Two screwdriver heads share one beam and one pair of rails. A stop at the beam's middle must keep them from colliding.

Datum: the front of the beam's web, at its middle, halfway between the rails.

- Web: 8 mm aluminium, M4 threads 11 mm above and below the datum.
- Drive pulleys: 26 mm across, 30 mm to either side, standing 20.7 mm out.
- Lower rail: 30.5 to 45.5 mm down, standing 16 mm out.
- Carriages: at the end of normal travel their sides are 42 mm from the middle. From 22 mm down they are solid between 22 and 34 mm out; nearer the middle they are only 6 mm thick.
- A rubber buffer on each side, 10 × 10 mm with an M4 stud, meets the carriage after 2 mm of overtravel.
- The beam's cover lies 46 mm out.
- Impact: a head of about 8 kg at 0.5 m/s, pushed by 165 N.
- 300 a year.

The stop has to reach from a narrow gap between two pulleys to the thick part of the carriages. It is an inverted T, milled from 6061-T6 bar and anodised.

The stem is 12 mm wide and stands in the 34 mm between the pulleys, with 11 mm on each side. The cross bar is 60 mm long, so buffers on its ends reach 40 mm from the middle, 2 mm past normal travel. They sit 28 mm down and 28 mm out, wholly on the carriages' 12 mm thick band. The bar is cut away behind and passes 4 mm in front of the lower rail.

A head brings 8 × 0.5² / 2 = 1 J. If the buffer gives 5 mm, that is 200 N on average, or 365 N with the motor. Rubber pushes back harder the more it is squeezed, so the peak is at least twice that, 730 N. It tips the stem over its edge, 6 mm from the screws: 730 × 28 / 6 = 3,400 N, shared by two M4 screws. The lower one also takes 730 × 39 / 22 = 1,300 N sideways. An M4 screw of class 8.8 bears about 5,000 N of pull or 2,900 N of shear. The lower one takes 1,700 N and 1,300 N at once, √(0.34² + 0.45²) = 0.56 of what it can bear, so the screws hold up to a peak of 730 / 0.56 = 1,300 N. Whether so small a buffer keeps the peak below that is still open: its maker's force curve must show that it takes up the head's 1 J and the motor's push before it reaches 1,300 N.

The model, in CadQuery:

```python
"""Middle stop. x runs along the beam, -y out from it, z up; the brief's datum, on the web's front, is at y = 6."""

import math
import cadquery as cq

PITCH = {4: 0.7}
CLEARANCE = {4: 4.5}
COUNTERBORE = {4: 8}

BUFFER_H = 10
BUFFER_STUD = 5
OVERTRAVEL = 2
Y_X = 185
TABLE_W = 200
BEAM_WEB = 6
HEAD_X, X_TRAVEL = Y_X + TABLE_W / 2, 210  # at home, the bit stands over the table's outer edge
X_BUFFER_AT = (-22, -28)
CARRIAGE_HALF = 33
STOP_HALF, STOP_STEM = HEAD_X - X_TRAVEL - OVERTRAVEL - CARRIAGE_HALF - BUFFER_H, (6, 18)  # its stem stands between the pulleys: half width and half height
SCREW, GRIP = 4, 23

(y, z), (half, high) = X_BUFFER_AT, STOP_STEM
thick = BEAM_WEB - y + 6

stop = (
    cq.Workplane("XZ", origin=(0, BEAM_WEB, 0))
    .polyline([
        (STOP_HALF, z - 6), (STOP_HALF, z + 6), (half, z + 6), (half, high),
        (-half, high), (-half, z + 6), (-STOP_HALF, z + 6), (-STOP_HALF, z - 6),
    ])
    .close()
    .extrude(thick)
    .edges(cq.selectors.BoxSelector((-half - 1, y - 7, z + 5), (half + 1, BEAM_WEB + 1, z + 7)))
    .fillet(8)
)

# the cross bar passes over the lower rail
rail = (
    cq.Workplane("XY")
    .box(2 * STOP_HALF, BEAM_WEB - (y + 8), -high - (z - 6), centered=(True, False, False))
    .translate((0, y + 8, z - 6))
)
stop = stop.cut(rail)

# The clearance holes of the screws, with sunk heads
stop = (
    stop.copyWorkplane(cq.Workplane("XZ", origin=(0, y - 6, 0)))
    .pushPoints([(0, -11), (0, 11)])
    .cboreHole(CLEARANCE[SCREW], COUNTERBORE[SCREW], thick - GRIP)
)

# The buffers' threads: blind with room under the tip
depth = math.ceil(BUFFER_STUD + 1.5 * PITCH[SCREW])
for d, length in [(SCREW, depth), (round(SCREW - PITCH[SCREW], 1), depth + 2 * PITCH[SCREW])]:
    hole = cq.Workplane("YZ", origin=(STOP_HALF, y, z)).circle(d / 2).extrude(-length)
    stop = stop.cut(hole).cut(hole.mirror("YZ"))

result = stop
```
